- Carries a steering servo above the chassis plate of a model car.
- Datum: the plate's top, under the servo's output axis; x along the car, y along the servo.
- Servo: body 20 mm wide, y from −10.1 to 30.3 mm, reaching 26.7 mm below its ears. The ears' undersides are at 27.7 mm.
- Ear holes, for M3: x = ±5, y = −14.65 and 34.85 mm. The 3 mm plate has M3 holes at the same places, countersunk below.
- The servo's lead leaves at the −y end, 6 mm up.
- Steering link: 50 N along x, 49.5 mm up, at y = 22 mm.
- Free floor: x from −15 to 16 mm, y from −29 to 39 mm, less a neighbour's boss, 9.2 mm along x and 7.6 mm along y, centred at (−10, 42) mm. Above it a drive shaft, 4 mm thick, turns along x at y = −22 mm, 24 mm up.
- Splashes and dirt.
- 3,000 a year.

Ears and plate share one hole pattern, so four posts join them directly: 7 mm thick at the foot and 27.7 mm tall. Thread-forming screws enter from both ends.

The link's pull tips the servo with 50 × 49.5 = 2,475 N mm. Across the 10 mm between posts that is 250 N. The link lies nearer the +y posts, so a lower screw there takes about three quarters of it, 185 N, on 9 mm of thread.

Separate posts would lean, so a frame 8 mm high ties their feet together. It measures 25.6 x 52.2 mm, or 56.5 mm long over the posts, and fits the free floor. The posts clear the drive shaft by 2 mm. Its opening of 20.8 x 43 mm lets the servo hang through, 1 mm above the plate. A notch at the −y end lets the lead out.

It is moulded in 30% glass-filled nylon for stiffness. Each post is cored 13 mm deep from both ends, which leaves no thick lump. Notch, cores and draft all lie along the draw, so the mould needs no slides.

The model, in FreeCAD:

```python
"""Servo mount."""

from math import radians, tan
import FreeCAD as App
import Part
from FreeCAD import Vector

RIDE = 29
PLATE = 3
DECK = RIDE + PLATE  # the chassis is flat, without kick-up
DRAFT = 0.6
PILOT = {2.5: 2, 3: 2.4, 4: 3.2}  # the screws form their own threads in nylon
SERVO_Z = 59.7
SERVO_HOLES = [(x, y) for x in (-5, 5) for y in (-14.65, 34.85)]


def rectangle(width, length, y, z):
    x, half = width / 2, length / 2
    return Part.makePolygon([
        Vector(-x, y - half, z),
        Vector(x, y - half, z),
        Vector(x, y + half, z),
        Vector(-x, y + half, z),
        Vector(-x, y - half, z),
    ])


def opening(width, length, y, start, end):
    """A rectangular pocket that widens upward by 1 degree on each side."""
    grow = 2 * (end - start) * tan(radians(1))
    bottom = rectangle(width, length, y, start)
    top = rectangle(width + grow, length + grow, y, end)
    return Part.makeLoft([bottom, top], True, True)


def rods(start, end, d):
    """Tapered rods at the servo holes, d wide at start."""
    length = abs(end - start)
    way = Vector(0, 0, 1 if end > start else -1)
    tip = d / 2 - length * tan(radians(DRAFT))
    return [Part.makeCone(d / 2, tip, length, Vector(x, y, start), way) for x, y in SERVO_HOLES]


def cores(d, start, end):
    """Tapered core pins that come in at start; d holds halfway."""
    return rods(start, end, d + abs(end - start) * tan(radians(DRAFT)))


high = SERVO_Z - DECK

outline = rectangle(25.6 - 2 * 3, 52.2 - 2 * 3, 10.1, 0)
bottom = outline.makeOffset2D(3)
top = outline.makeOffset2D(3 - 8 * tan(radians(1))).translated(Vector(0, 0, 8))

result = Part.makeLoft([bottom, top], True, True)
result = result.cut(opening(20.8, 43, 10.1, 0, 8))
result = result.cut(opening(4, 7, -13.5, 3, 8))  # way out for the lead
result = result.fuse(rods(0, high, 7))
result = result.cut(cores(PILOT[3], 0, 13))
result = result.cut(cores(PILOT[3], high, high - 13))
result = result.removeSplitter()

Part.show(result)
```
